Each motor has two cable sockets that must stay shut against dust and water jets when unplugged, with a closure that can't get lost; that makes 20,000 a year. A socket's flange is 38.1 mm square and 2.2 thick, has screw holes 29.4 mm apart each way, and needs a seal against the metal under it. Above the flange a 32.2 mm collar is 2 mm high, then a plain 30.25 mm neck reaches 6.3 mm up, and from there a 31.75 mm thread with 1.41 mm pitch ends 19 mm up. The body below the flange is 28.5 mm across. Fitters open it by hand, sometimes with oily gloves, and up to 30 mm is free to each side of the socket's centre.

Closure, leash and flange seal can all be rubber, so I mould them as one piece in NBR, which stands oil. The screws that hold the socket then also hold the leash.

The seal is a 1 mm sheet, 38.1 mm square, with four 3.2 mm holes. Its opening is 32.3 mm, the same as the cap's mouth, so one core can form both and draw out through the sheet.

The cap's bore is 31.1 mm, stretched 0.65 mm over the thread. Two beads, 0.25 mm high, catch in the thread 5 and 7 pitches below its end. The skirt is 15 mm deep and ends 2 mm above the collar.

These two beads hold the cap on, but don't keep out water jets. Water can follow the thread's spiral groove under the skirt: the groove is 0.75 mm deep, the beads fill only 0.25 mm of it, and the roof just touches the socket's end with no squeeze. So a third bead, 1.15 mm high, lies 14 mm below the roof. Its 28.8 mm opening, at most 29.45 mm with the skirt stretched, grips the plain 30.25 mm neck all round, below the thread. It has to stretch 8% to let the 31.1 mm core out and 10% to pass the thread, which NBR takes easily.

A pull tab 8 mm wide reaches 25.5 mm from the centre, well past the 38.5 mm lid, for a gloved thumb. Opposite it, the tether is 9.5 mm wide and 1 thick, and bows out to 26 mm.

The model, in FreeCAD:

```python
"""Dust cap. Cap, tether and the gasket under the receptacle: one rubber moulding."""

import math
import FreeCAD as App
import Part
from FreeCAD import Vector

SHELL_GASKET, SHELL_SQUEEZED = 1, 0.8  # under the receptacles, where the screws squeeze it
SHELL_FLANGE = 38.1  # MIL-DTL-5015 box receptacle, shell size 20: flange 38.1, holes 29.4 apart, thread 1 1/4-18
SHELL_HOLES = 29.4
SHELL_HOLE = 3.2
SHELL_PITCH = 25.4 / 18
SHELL_PLATE = 2.2
SHELL_H = 19
CAP_D = 38.5
CAP_TOP = 1.8
CAP_BORE, CAP_MOUTH = 31.1, 32.3  # stretched over the thread
CAP_WALL = 1.75
CAP_BEADS = (5, 7)  # two beads catch in the thread, so many pitches below its end
CAP_SEAL, CAP_SEAL_AT = 1.15, 14  # a third bead seals on the plain neck below the thread: its height, and its distance below the roof
CAP_DEPTH = 15
CAP_DISH, CAP_BUTTON, CAP_SINK = 34.5, 27.5, 0.4
TAB_W, TAB_REACH = 8, 25.5
TETHER_W, TETHER_REACH = 9.5, 26
SHELL_SCREWS = [(x * SHELL_HOLES / 2, y * SHELL_HOLES / 2) for x, y in ((1, 1), (-1, 1), (-1, -1), (1, -1))]

CAP_UNDER = SHELL_SQUEEZED + SHELL_PLATE + SHELL_H  # the cap's roof, above the underside of its gasket

top, skirt = CAP_UNDER + CAP_TOP, CAP_BORE / 2 + CAP_WALL

# lid with its pull tab
radius, half, blend = CAP_D / 2, TAB_W / 2, 2.5
centre = Vector(math.sqrt((radius + blend) ** 2 - (half + blend) ** 2), half + blend, 0)
on_rim = centre * (radius / (radius + blend))
on_tab = Vector(centre.x, half, 0)
middle = centre + ((on_rim + on_tab) * 0.5 - centre).normalize() * blend
tip = Vector(TAB_REACH - half, half, 0)


def opposite(v):
    """The same point on the other side of the tab."""
    return Vector(v.x, -v.y, v.z)


outline = Part.Wire([
    Part.Arc(on_rim, Vector(-radius, 0, 0), opposite(on_rim)).toShape(),
    Part.Arc(opposite(on_rim), opposite(middle), opposite(on_tab)).toShape(),
    Part.LineSegment(opposite(on_tab), opposite(tip)).toShape(),
    Part.Arc(opposite(tip), Vector(TAB_REACH, 0, 0), tip).toShape(),
    Part.LineSegment(tip, on_tab).toShape(),
    Part.Arc(on_tab, middle, on_rim).toShape(),
])
outline.translate(Vector(0, 0, CAP_UNDER))
lid = Part.Face(outline).extrude(Vector(0, 0, CAP_TOP))
lid = lid.makeFillet(0.7, [e for e in lid.Edges if e.CenterOfMass.z > top - 0.01])
floor = Vector(0, 0, top - CAP_SINK)
dish = Part.makeCone(CAP_DISH / 2 - CAP_SINK, CAP_DISH / 2, CAP_SINK, floor)
button = Part.makeCone(CAP_BUTTON / 2 + CAP_SINK, CAP_BUTTON / 2, CAP_SINK, floor)
lid = lid.cut(dish.cut(button))

# skirt
bore, mouth, seal = CAP_BORE / 2, CAP_UNDER - CAP_DEPTH, CAP_UNDER - CAP_SEAL_AT
beads = [(bore - 0.25 * (not side), CAP_UNDER - (n - side / 2) * SHELL_PITCH) for n in CAP_BEADS[::-1] for side in (-1, 0, 1)]
corners = [(bore, CAP_UNDER), (skirt + 0.2, CAP_UNDER), (skirt, mouth), (CAP_MOUTH / 2, mouth), (bore - CAP_SEAL, seal), (bore, seal + 1), *beads]
section = Part.Face(Part.makePolygon([Vector(r, 0, z) for r, z in corners + corners[:1]]))
sleeve = section.revolve(Vector(0, 0, 0), Vector(0, 0, 1), 360)
sleeve = sleeve.makeFillet(0.5, [e for e in sleeve.Edges if isinstance(e.Curve, Part.Circle) and abs(e.Curve.Radius - skirt) < 0.01])

# gasket
gasket = Part.makeBox(SHELL_FLANGE, SHELL_FLANGE, SHELL_GASKET, Vector(-SHELL_FLANGE / 2, -SHELL_FLANGE / 2, 0))
gasket = gasket.makeFillet(3, [e for e in gasket.Edges if abs(e.CenterOfMass.z - SHELL_GASKET / 2) < 0.01])
gasket = gasket.cut(Part.makeCylinder(CAP_MOUTH / 2, SHELL_GASKET))
for x, y in SHELL_SCREWS:
    gasket = gasket.cut(Part.makeCylinder(SHELL_HOLE / 2, SHELL_GASKET, Vector(x, y, 0)))

# tether
low, high, start, reach = SHELL_GASKET / 2, CAP_UNDER + SHELL_GASKET / 2, -skirt - 0.5, SHELL_GASKET / 2 - TETHER_REACH


def loop(offset):
    """A block bounded by the tether's centre line, grown by the offset."""
    side = reach - offset
    block = Part.makeBox(start - side, TETHER_W, high - low + 2 * offset, Vector(side, -TETHER_W / 2, low - offset))
    bends = [e for e in block.Edges if abs(e.CenterOfMass.x - side) < 0.01 and abs(e.CenterOfMass.y) < 0.01]
    return block.makeFillet(7 + offset, bends)


tether = loop(SHELL_GASKET / 2).cut(loop(-SHELL_GASKET / 2))

result = lid.multiFuse([sleeve, gasket, tether]).removeSplitter()
Part.show(result)
```
